- One sheet of a motor's rotor core, 41 mm long in all, which carries the magnets' flux and the torque.
- Shaft: a knurled seat of 36.04 mm; the sheets are pressed on.
- Magnets: eight round the core, each an arc of 38°, with an inner radius of 31 mm. They are glued on and must be evenly spaced; 3.8 mm is left between neighbours.
- The core is built as two packs, turned 7.5° to each other, which assembly must be able to set.
- Peak torque 18 N m; 4500 rpm. The axis starts and stops often, so low inertia helps.
- 1,640,000 a year.

At 1.6 million a year, stamping from coated strip is the only sensible route. M400-50A, 0.5 mm thick, is ordinary motor sheet, and 82 of them make the 41 mm.

The rim is 62 mm across, to fit the magnets' inner radius. Between the magnets stand eight noses, 3.5 mm wide and 1 mm high, which space them while the glue cures; 3.8 mm of gap leaves them a little play.

Eight 9 mm holes take out a quarter of the sheet's area. They lie under the middle of each magnet, where the flux parts to either side and little runs across. They leave 2 mm of metal to the bore and to the rim. Pins through the same holes hold the two packs at their 7.5° during pressing. The 36 mm bore grips the knurl along the whole core.

The model, in OpenSCAD:

```openscad
// Rotor lamination.

$fn = 192;

SHEET = 0.5;
POLES = 8;
CORE_D = 62;
NOSE_W = 3.5;
LIGHTENING_D = 9;
LIGHTENING_R = 24.5;
SEAT_D = 36;

NOSE_L = 2;
NOSE_FILLET = 0.5;
PITCH = 360 / POLES;

module nose() {
    offset(r = NOSE_FILLET)
        square([NOSE_L - 2 * NOSE_FILLET, NOSE_W - 2 * NOSE_FILLET], center = true);
}

linear_extrude(height = SHEET)
    difference() {
        union() {
            circle(d = CORE_D);
            // noses space the magnets
            for (i = [0 : POLES - 1])
                rotate((i + 0.5) * PITCH)
                    translate([CORE_D / 2, 0])
                        nose();
        }
        for (i = [0 : POLES - 1])
            rotate(i * PITCH)
                translate([LIGHTENING_R, 0])
                    circle(d = LIGHTENING_D);
        circle(d = SEAT_D);
    }
```
